This is the main body of a pneumatic swing drive. Measured from its centre, two toothed pistons for 40 mm bores run lengthwise at 30 mm to each side and sweep 100.3 mm each way; between them stands an upright gear shaft, 37.5 mm over its teeth, in a 62 × 12 mm bearing with its underside at +22 mm and a 42 × 7 mm bearing with its underside at −29.5 mm. The shaft's flange turns at +36 mm. Blocks with air at up to 10 bar close both ends, each held by six M6 screws, and air for the far end must pass along the body. The machine holds it at two points 50 mm either side of the shaft, by M8 from above or M10 from below with 15 mm centring sleeves, against up to 50 N m. Size 8 proximity switches sense the rear piston. At assembly two 4 mm fixture pins, 30 mm to each side of the shaft, reach the toothed pistons from below and hold them at mid-stroke while the shaft goes in. We need 400 a year.

Two long parallel bores, air ways and switch slots all run one way, so a 6063 profile brings them in one step; the bores are then finished and the body anodised.

The section is 120 × 70 mm. Behind the switch slots 5.2 mm of wall is left, where 10 bar gives 1 × 40 / (2 × 5.2) = 3.8 MPa. A length of 202 mm covers the 200.6 mm sweep. Two 4 mm ducts in the rear corners carry air to the far end, and two T-slots in the rear side take the switches.

A 42 mm hole right through holds the lower bearing and lets the gear pass from above. The 62 mm seat is open to the top, so both seats can be bored in one set-up. Only 1.2 mm of metal stays between the relief under it and each bore, but no compressed air gets there. The 8.5 mm mounting holes stand in the 20 mm web between the bores, with 5.7 mm left on each side.

The part in build123d (millimetres):

```python
"""Centre section."""

from build123d import *

BODY_W, BODY_H = 120, 70
EDGE = 1.5  # chamfer along the four long edges
SEAM = 0.3  # chamfer round each joint face
LEAD = 0.5  # lead-in of the bearing seats
TAP_LEAD, TAP_MOUTH = 2.5, 0.2  # pitches that a tap runs on past the full thread, whose depth the sizes give; the countersink
BORE, BORE_Y = 40, 30
BORE_LEAD = (1, 1.75)  # 30 degrees, for the seals: a side, deep
BORES = [(-BORE_Y, 0), (BORE_Y, 0)]
SLOT_NECK, SLOT_LIP, SLOT_W, SLOT_DEPTH = 5.2, 2, 6.6, 6.5  # T-slot for size 8 proximity switches
TIE_D = 6
TIE_PITCH = 1
TIE_THREAD = 13
TIE_Y, TIE_MID_Y, TIE_Z = 36, 10, 28.5
CAP_TIES = [(y, s * TIE_Z) for s in (1, -1) for y in (-TIE_Y, s * TIE_MID_Y, TIE_Y)]
MODULE_TIES = [(-y, z) for y, z in CAP_TIES]
DOWEL_D = 4
DOWEL_DEPTH = 7
CAP_DOWELS = BARREL_DOWELS = [(53, 29), (-49, -29)]  # unequal, so that each block fits one way round only
ADAPTER_DOWELS = [(y, -z) for y, z in CAP_DOWELS]
DUCT_Z = 20.5
DUCT_Y, DUCT_D = 51, 4  # two ducts run along the profile
DUCTS = [(DUCT_Y, DUCT_Z), (DUCT_Y, -DUCT_Z)]
TIMING_HOLES = [(0, y) for y, _ in BORES]  # for the fixture's pins; afterwards they vent the room round the gear
UPPER_BEARING, UPPER_Z = (40, 62, 12), 22  # ISO 15 size 61908, and its underside
LOWER_BEARING, LOWER_Z = (30, 42, 7), -29.5  # ISO 15 size 61806
BORE_SHIM = (38, 41.9, 0.5)
BORE_CLIP = dict(groove=44.5, slot=1.85, thick=1.75, lug=5.9, back=4.1, hole=2.5, gap=7.1)  # DIN 472, 42 x 1.75
BORE_CLIP_Z = LOWER_Z + LOWER_BEARING[2] + BORE_SHIM[2]
HOUSING_L = 202
BAND_W, BAND_DEPTH = 36, 0.4
FLUTES, FLUTE_PITCH, FLUTE_R, FLUTE_DEPTH = 9, 2, 1.1, 0.4
REAR_SLOT_Z = 12.5  # midway between the O-ring grooves that the end blocks have round bore and duct, with over 1 of land to each
ENTRY_W, ENTRY_L = 7, 32  # slide-in switches go into the rear slots through a pocket in the middle
RELIEF_D, RELIEF_DEPTH = 54, 1  # clears the upper bearing's inner ring
MOUNT_X, MOUNT_D, MOUNT_HEAD_D, MOUNT_HEAD_DEPTH = 50, 8.5, 15, 16
MOUNT_TAP, MOUNT_PITCH, MOUNT_THREAD = 10, 1.5, 20  # from below
CENTRING = (12.4, 15, 6)  # centring sleeve: inside, outside, long
TOP_HOLE_Y, TOP_THREAD = 42, 9
MOUNTS = [(-MOUNT_X, 0), (MOUNT_X, 0)]
TOP_HOLES = [(x, y) for x, _ in MOUNTS for y in (-TOP_HOLE_Y, TOP_HOLE_Y)]
UP = (Align.CENTER, Align.CENTER, Align.MIN)
DOWN = (Align.CENTER, Align.CENTER, Align.MAX)


def on_end(x, way, spots):
    """Places (y, z) on the face across the body at x, which looks along way."""
    return Locations(*[Plane((x, y, z), x_dir=(0, 1, 0), z_dir=(way, 0, 0)) for y, z in spots])


def on_level(z, way, spots=((0, 0),)):
    """Places (x, y) on the level face at z, which looks along way."""
    return Locations(*[Plane((x, y, z), x_dir=(1, 0, 0), z_dir=(0, 0, way)) for x, y in spots])


def hole(d, depth, lead=0, lead_depth=None):
    """A hole into the face, with a chamfer at its mouth."""
    Cylinder(d / 2, depth, align=DOWN, mode=Mode.SUBTRACT)
    if lead:
        Cone(d / 2, d / 2 + lead, lead_depth or lead, align=DOWN, mode=Mode.SUBTRACT)


def tap_depth(pitch, full):
    """Where the tap's tip stops, to leave full thread so deep."""
    return full + TAP_LEAD * pitch


def core_depth(pitch, full):
    """How deep a blind thread is drilled."""
    return tap_depth(pitch, full) + 3 * pitch


def tapped(d, pitch, full, core=None):
    hole(d, tap_depth(pitch, full), TAP_MOUTH)
    hole(core or d - pitch, core_depth(pitch, full))


def dowel_hole(d):
    hole(d, DOWEL_DEPTH + 1, SEAM)


def t_slot(at, turn):
    """Section of a sensor slot with its mouth at (y, z); unturned it opens upward."""
    with BuildSketch() as slot:
        with Locations(Location(at, turn)):
            Rectangle(SLOT_NECK, SLOT_DEPTH, align=(Align.CENTER, Align.MAX))
            with Locations((0, -SLOT_LIP)):
                Rectangle(SLOT_W, SLOT_DEPTH - SLOT_LIP, align=(Align.CENTER, Align.MAX))
    return slot.sketch


def plain_section():
    with BuildSketch() as section:
        Rectangle(BODY_W, BODY_H)
        chamfer(section.vertices(), EDGE)
    return section.sketch


def block(start, length):
    """A length of the plain section, with the edges of both joint faces broken."""
    with BuildPart() as part:
        extrude(Plane.YZ.offset(start) * plain_section(), amount=length)
        ends = part.faces().sort_by(Axis.X)
        chamfer(ends[0].edges() + ends[-1].edges(), SEAM)
    return part.part


def housing_profile(bore=BORE):
    """The extruded section of the centre section."""
    with BuildSketch() as profile:
        add(plain_section())
        with Locations((0, BODY_H / 2)):
            Rectangle(BAND_W, 2 * BAND_DEPTH, mode=Mode.SUBTRACT)
        with Locations((-BODY_W / 2 - FLUTE_R + FLUTE_DEPTH, 0)):
            with GridLocations(0, FLUTE_PITCH, 1, FLUTES):
                Circle(FLUTE_R, mode=Mode.SUBTRACT)
        for z in (-REAR_SLOT_Z, REAR_SLOT_Z):
            add(t_slot((BODY_W / 2, z), -90), mode=Mode.SUBTRACT)
        with Locations(*BORES):
            Circle(bore / 2, mode=Mode.SUBTRACT)
        with Locations(*DUCTS):
            Circle(DUCT_D / 2, mode=Mode.SUBTRACT)
    return profile.sketch


top = BODY_H / 2 - BAND_DEPTH
with BuildPart() as part:
    extrude(Plane.YZ * housing_profile(), amount=HOUSING_L / 2, both=True)
    add(block(-HOUSING_L / 2, HOUSING_L), mode=Mode.INTERSECT)
    for way, ties, dowels in ((-1, CAP_TIES, CAP_DOWELS), (1, MODULE_TIES, ADAPTER_DOWELS)):
        with on_end(way * HOUSING_L / 2, way, BORES):
            hole(BORE, BORE_LEAD[1], *BORE_LEAD)
        with on_end(way * HOUSING_L / 2, way, ties):
            tapped(TIE_D, TIE_PITCH, TIE_THREAD)
        with on_end(way * HOUSING_L / 2, way, dowels):
            dowel_hole(DOWEL_D)
    with on_level(BODY_H / 2, 1):  # both bearing seats, J7, are open to the top
        hole(UPPER_BEARING[1], BODY_H / 2 - UPPER_Z, LEAD)
        hole(RELIEF_D, BODY_H / 2 - UPPER_Z + RELIEF_DEPTH)
    with on_level(-BODY_H / 2, -1):
        hole(LOWER_BEARING[1], BODY_H, LEAD)
    with Locations((0, 0, BORE_CLIP_Z)):
        Cylinder(BORE_CLIP["groove"] / 2, BORE_CLIP["slot"], align=UP, mode=Mode.SUBTRACT)
    with on_level(top, 1, MOUNTS):
        hole(MOUNT_HEAD_D, MOUNT_HEAD_DEPTH)
        hole(MOUNT_D, BODY_H)
    with on_level(-BODY_H / 2, -1, MOUNTS):
        hole(CENTRING[1], CENTRING[2] / 2, SEAM)
        hole(MOUNT_TAP, tap_depth(MOUNT_PITCH, MOUNT_THREAD))
    with on_level(-BODY_H / 2, -1, TIMING_HOLES):
        hole(DOWEL_D, BODY_H / 2, SEAM)
    with on_level(BODY_H / 2, 1, TOP_HOLES):
        tapped(TIE_D, TIE_PITCH, TOP_THREAD)
    with BuildSketch(Plane.XZ.offset(-BODY_W / 2)):
        with Locations((0, -REAR_SLOT_Z), (0, REAR_SLOT_Z)):
            SlotCenterToCenter(ENTRY_L, ENTRY_W)
    extrude(amount=SLOT_DEPTH, mode=Mode.SUBTRACT)

result = part.part
```
